Four launch tubes under a firefighting drone are carried near their middle; their front ends stick out 367 mm beyond the last support. This part ties those ends together and holds the sighting camera. Datum: the cluster's centre line at the plane of the tube mouths; depth is measured back from there.

- Tubes: glass-fibre laminate, 72 mm outside, 66 mm inside, on the corners of a 94 mm square. They must not be scored, and the mouths must stay open.
- Camera: 28 × 28 × 24 mm, 45 g, on the centre line, looking forwards. Its lens is 14 mm across and stands 4 mm proud of the case, with M3 threads 10.5 mm either side.
- It carries no payload weight, only itself, the camera and knocks in handling.
- It slides on from the front and comes off again.
- Spray and powder. 100 a year.

Laminate tubes that mustn't be scored call for a softer clamp, and there is little load. Acetal does that, doesn't rust, and mills cleanly from plate at this number.

Four rings, 85 mm outside and bored 72.1 mm, are joined by a web. Each ring is slit outwards along the diagonal and pinched by an M4 bolt and nut through 19 mm wide ears. The slits are 6.5 mm wide so that an end mill can cut them. The clamping band is 22 mm deep, and thinner lips, 80 mm across, run on 16 mm to the mouths. Chamfers at the back lead the tubes in.

Between the rings the web is pocketed from behind to 4 mm. The camera screws against it there, with its lens flush in a 14.5 mm hole and set back 16 mm from the mouths. Four eyes with 12 mm holes stand between the rings.

The model, in CadQuery:

```python
"""Muzzle collar. The origin is on the cluster's centre line at the collar's back face, 38 behind the tube mouths; z points forwards, y up."""

import math
import cadquery as cq

CLEAR = {3: 3.4, 4: 4.5, 5: 5.5, 6: 6.6}  # ISO 273 medium clearance holes
POCKET_R = 5.3  # corners of pockets
LEAD_IN = 0.5  # at the mouths of bores
BLEND_R = 3.2
CLUSTER_PITCH = 94
CLUSTER_R = CLUSTER_PITCH / math.sqrt(2)
LAUNCH_D = 72
BAND_D, BAND_EAR, BAND_SCREW_R = 85, (53, 19), 47
MUZZLE_L, MUZZLE_STEP, MUZZLE_LIP_D = 38, 16, 80
WEB_T = 4  # left of the web between the four rings
MUZZLE_SLIT = 6.5  # takes an end mill
EYE_AT, EYE_D, EYE_BORE = 90, 24, 12
CAMERA_LENS = 14
CAMERA_SCREWS = 21


def corners(w, h):
    return [(sx * w / 2, sy * h / 2) for sx in (1, -1) for sy in (1, -1)]


BORES = corners(CLUSTER_PITCH, CLUSTER_PITCH)
BORE_D = LAUNCH_D + 0.1
MUZZLE_BAND = MUZZLE_L - MUZZLE_STEP


def web_pocket(depth):
    """The star between the four rings, as far as a cutter reaches."""
    # the path of the cutter's centre, widened by its radius
    half = CLUSTER_PITCH / 2
    path_r = BAND_D / 2 + POCKET_R
    tip = half - math.sqrt(path_r**2 - half**2)
    mid = half - path_r / math.sqrt(2)
    return (
        cq.Workplane("XY")
        .moveTo(tip, 0)
        .threePointArc((mid, mid), (0, tip))
        .threePointArc((-mid, mid), (-tip, 0))
        .threePointArc((-mid, -mid), (0, -tip))
        .threePointArc((mid, -mid), (tip, 0))
        .close()
        .offset2D(POCKET_R, "arc")
        .extrude(depth)
    )


def inside_corner(edge):
    """Where the eyes and the ears meet the rings."""
    r = math.hypot(edge.Center().x, edge.Center().y)
    return r < EYE_AT or EYE_AT + EYE_D / 2 < r < CLUSTER_R + BAND_D / 2


CAMERA_HOLES = [(side * CAMERA_SCREWS / 2, 0) for side in (1, -1)]

# Four rings round a web, with the ears of their pinch screws and four eyes
collar = (
    cq.Workplane("XY")
    .rect(CLUSTER_PITCH, CLUSTER_PITCH)
    .extrude(MUZZLE_BAND)
    .pushPoints(BORES)
    .circle(BAND_D / 2)
    .extrude(MUZZLE_BAND)
    .polarArray(CLUSTER_R + BAND_EAR[0] / 2, 45, 360, 4)
    .rect(*BAND_EAR)
    .extrude(MUZZLE_BAND)
    .polarArray(EYE_AT * 3 / 4, 0, 360, 4)
    .slot2D(EYE_AT / 2 + EYE_D, EYE_D)
    .extrude(MUZZLE_BAND)
)
collar = collar.edges("|Z").filter(inside_corner).fillet(BLEND_R)

collar = (
    collar.polarArray(EYE_AT, 0, 360, 4)
    .circle(EYE_BORE / 2)
    .cutBlind(MUZZLE_BAND)
    .pushPoints(BORES)
    .circle(MUZZLE_LIP_D / 2)
    .extrude(MUZZLE_L)
    .pushPoints(BORES)
    .circle(BORE_D / 2)
    .cutBlind(MUZZLE_L)
)

# The chamfers at the mouths of bores
collar = (
    collar.faces("<Z")
    .edges("%CIRCLE")
    .filter(lambda e: abs(e.radius() - BORE_D / 2) < 0.01)
    .chamfer(LEAD_IN)
)

slit_l = BAND_EAR[0] + 1
collar = (
    collar.polarArray(CLUSTER_R + slit_l / 2, 45, 360, 4)
    .rect(slit_l, MUZZLE_SLIT)
    .cutBlind(MUZZLE_L)
    .cut(web_pocket(MUZZLE_BAND - WEB_T))
    .pushPoints([(0, 0)])
    .circle(CAMERA_LENS / 2 + 0.25)
    .cutBlind(MUZZLE_BAND)
    .pushPoints(CAMERA_HOLES)
    .circle(CLEAR[3] / 2)
    .cutBlind(MUZZLE_BAND)
)

# Holes across slits
pinch_hole = (
    cq.Workplane("XZ")
    .center(CLUSTER_R + BAND_SCREW_R, MUZZLE_BAND / 2)
    .circle(CLEAR[4] / 2)
    .extrude(BAND_EAR[1] / 2, both=True)
)
for angle in (45, 135, 225, 315):
    collar = collar.cut(pinch_hole.rotate((0, 0, 0), (0, 0, 1), angle))

result = collar
```
